A rocking jaw in tube-squeezing pliers turns on this rod, which spans the two ears of a fixed yoke.

Measured from the middle plane, on each side:
- the ear is 3 mm thick, with its outer face at 41.5 mm;
- the jaw's side wall is 2 mm thick, with its outer face at 37.6 mm, and can drift 0.9 mm either way;
- all four holes are 4.26 mm after painting.

The jaw loads the rod with 220 N at each side wall, 330 N in overload, and nothing may bend for good. The rod goes in last, from the side, at a bench with hand tools and no riveting. It must not work its way out. The complete tool may be 100 mm wide. It is kept in damp vans. The yearly need is 50,000.

A 4 mm rod fills the painted holes with about 0.25 mm of play, enough to push in by hand and let the jaw swing freely.

The load sits close to the ears, so bending is small. From the middle of the side wall to the middle of the ear is 3.4 mm. In overload that gives 330 × 3.4 / 6.3 mm³ = 180 MPa, or about 225 MPa with the jaw drifted to one side. Drawn 11SMnPb30 bar yields at around 400 MPa and cuts cleanly, so it suits a part that is only faced, chamfered and grooved. The bar's drawn surface needs no machining. Nickel plating protects it from damp.

A circlip at each end holds it and needs only pliers to fit. The grooves follow DIN 471 for a 4 mm shaft: 3.8 mm diameter, 0.5 mm wide. They start 0.8 mm outside the ears, which leaves room for paint and some spread in the bending. The rod is 90 mm long, with 0.3 mm chamfers to lead it in.

The model, in OpenSCAD:

```openscad
// Rod.

$fn = 96;

YOKE_W = 83;
ROD_D = 4;
ROD_L = 90;
ROD_CHAMFER = 0.3;
GROOVE_D = 3.8;
GROOVE_W = 0.5;
GROOVE_AT = YOKE_W / 2 + 0.8;

// Half of the rod's section, from the axis out.
module profile() {
    difference() {
        polygon([
            [0, -ROD_L / 2],
            [ROD_D / 2 - ROD_CHAMFER, -ROD_L / 2],
            [ROD_D / 2, -ROD_L / 2 + ROD_CHAMFER],
            [ROD_D / 2, ROD_L / 2 - ROD_CHAMFER],
            [ROD_D / 2 - ROD_CHAMFER, ROD_L / 2],
            [0, ROD_L / 2]
        ]);
        groove();
        mirror([0, 1]) groove();
    }
}

module groove() {
    translate([GROOVE_D / 2, GROOVE_AT])
        square([ROD_D - GROOVE_D / 2, GROOVE_W]);
}

module rod() {
    rotate_extrude() profile();
}

rod();
```
